- Main plate of a small two-wheeled indoor robot that turns on the spot among others; everything is fixed to it. 12 a year, without tooling.
- Datum: robot centre, x forward, y left, in mm. At most 140 wide.
- Tyres 41 in diameter and 13 wide, centred at x 5.5, y ±46.5, with the axle 12.8 below the plate's underside; they rise past the plate.
- M3 studs of four posts: x -41.25 and 38.25, y -33.25 and 24.25.
- M3 screws of the servo mounts: x -29.35 and 20.15, y ±21.2.
- M2 switch screws: (±51.1, ±7.1) and (±48.5, ±16.3).
- M4 castor screw: (-41.2, 0).
- Fourteen 1.1 mm wires pass up near (-31, 0).
- A 6 mm wide strap at y 30.5 holds a battery 32 wide, centred at x -21.5.
- Live boards stand close above. Worst push on the edge: 5 N.

The plate is a 120 mm disc, because a round edge has no corner that could catch while the robot turns. It is laser-cut from 3.2 mm acrylic: every feature is a plain through cut, twelve a year pay for no tool, and the sheet insulates.

At the plate's underside the tyre is 32 mm long, so each wheel slot is 38 mm and leaves 3 mm at either end. The slots stop at a radius of 55.7 mm. The 4.3 mm strip outside keeps the disc's edge whole, though it is the first thing to crack in a fall. The slots' corners are rounded to 1.5 mm, since acrylic cracks from sharp ones.

Screw holes have 0.4 to 0.5 mm of clearance. The wires get a 9 mm hole, which leaves 3.4 mm of sheet to the castor's hole. Two slots, 3.2 mm wide and 24.2 mm apart, take the strap. They lie under the battery's edges, so the strap pulls inward and down.

The model, in FreeCAD:

```python
"""Base."""

import FreeCAD as App
import Part
from FreeCAD import Vector

CLEAR = {2: 2.4, 2.5: 2.9, 3: 3.4, 4: 4.5}
BASE_D, SHEET_T, BASE_Z = 120, 3.2, 33.3
SLOT_L, SLOT_Y, SLOT_R, SLOT_CORNER = 38, 38.4, 55.7, 1.5
CABLE_HOLE_X, CABLE_HOLE_D = -31, 9
AXLE_X = 5.5
SERVO_L = 40.4
SERVO_NOSE = 10.1
SERVO_MID = SERVO_NOSE - SERVO_L / 2
EAR_PITCH = 49.5
EAR_Y = 26.7  # from the centre line to the ears' seat
MOUNT_SCREW_Y = 5.5
CASTOR_X = -41.2
BUMPER_X, BUMPER_Y, BUMPER_VEE = 49.8, 11.7, 16
BUMPER_T = 6.4
BUMPER_PITCH = 9.5
STACK_X, STACK_Y, POST_PITCH_X, POST_PITCH_Y = -1.5, -4.5, 79.5, 57.5
CORNERS = [(i * POST_PITCH_X / 2, j * POST_PITCH_Y / 2) for i, j in ((-1, -1), (-1, 1), (1, -1), (1, 1))]
POSTS = [(STACK_X + x, STACK_Y + y) for x, y in CORNERS]
CELL_D = 10.5
BATTERY_X = -21.5
STRAP_Y = 30.5
STRAP_W = 6
STRAP_SLOT = 3.2
GRID = 2.54  # default pitch of a row; each row here gives its own
X_AXIS, Y_AXIS, Z_AXIS = Vector(1, 0, 0), Vector(0, 1, 0), Vector(0, 0, 1)


def row(count, pitch=GRID):
    return [((k - (count - 1) / 2) * pitch, 0) for k in range(count)]


def hole(x, y, diameter):
    return Part.makeCylinder(diameter / 2, SHEET_T, Vector(x, y, 0))


def strap_slot(x, y):
    r, h = STRAP_SLOT / 2, STRAP_W / 2
    a, b = Vector(x + r, y - h, 0), Vector(x + r, y + h, 0)
    c, d = Vector(x - r, y + h, 0), Vector(x - r, y - h, 0)
    outline = Part.Wire([
        Part.LineSegment(a, b).toShape(),
        Part.Arc(b, Vector(x, y + h + r, 0), c).toShape(),
        Part.LineSegment(c, d).toShape(),
        Part.Arc(d, Vector(x, y - h - r, 0), a).toShape(),
    ])
    return Part.Face(outline).extrude(Vector(0, 0, SHEET_T))


EAR_X = [SERVO_MID - EAR_PITCH / 2, SERVO_MID + EAR_PITCH / 2]
MOUNT_SCREWS = [(AXLE_X + x, side * (EAR_Y - MOUNT_SCREW_Y)) for side in (-1, 1) for x in EAR_X]
BUMPERS = [
    App.Placement(Vector(0, 0, BASE_Z - BUMPER_T / 2), App.Rotation(Z_AXIS, end) * App.Rotation(X_AXIS, flip))
    * App.Placement(Vector(BUMPER_X, BUMPER_Y, 0), App.Rotation(Z_AXIS, BUMPER_VEE - 90))
    for end in (0, 180) for flip in (0, 180)
]
BUMPER_SCREWS = [tuple(place.multVec(Vector(x, y, 0)))[:2] for place in BUMPERS for x, y in row(2, BUMPER_PITCH)]

base = Part.makeCylinder(BASE_D / 2, SHEET_T)

slot = Part.makeBox(SLOT_L, BASE_D / 2 - SLOT_Y, SHEET_T, Vector(AXLE_X - SLOT_L / 2, SLOT_Y, 0))
slot = slot.common(Part.makeCylinder(SLOT_R, SHEET_T)).Solids[0]
slot = slot.makeFillet(SLOT_CORNER, [e for e in slot.Edges if e.BoundBox.ZLength > SHEET_T / 2])
cuts = [slot, slot.mirror(Vector(0, 0, 0), Y_AXIS)]

for size, places in ((3, POSTS + MOUNT_SCREWS), (2, BUMPER_SCREWS), (4, [(CASTOR_X, 0)])):
    cuts += [hole(x, y, CLEAR[size]) for x, y in places]
cuts.append(hole(CABLE_HOLE_X, 0, CABLE_HOLE_D))
for x, y in row(2, 2 * CELL_D + STRAP_SLOT):  # for the battery's strap
    cuts.append(strap_slot(BATTERY_X + x, STRAP_Y + y))

result = base.cut(cuts)
Part.show(result)
```
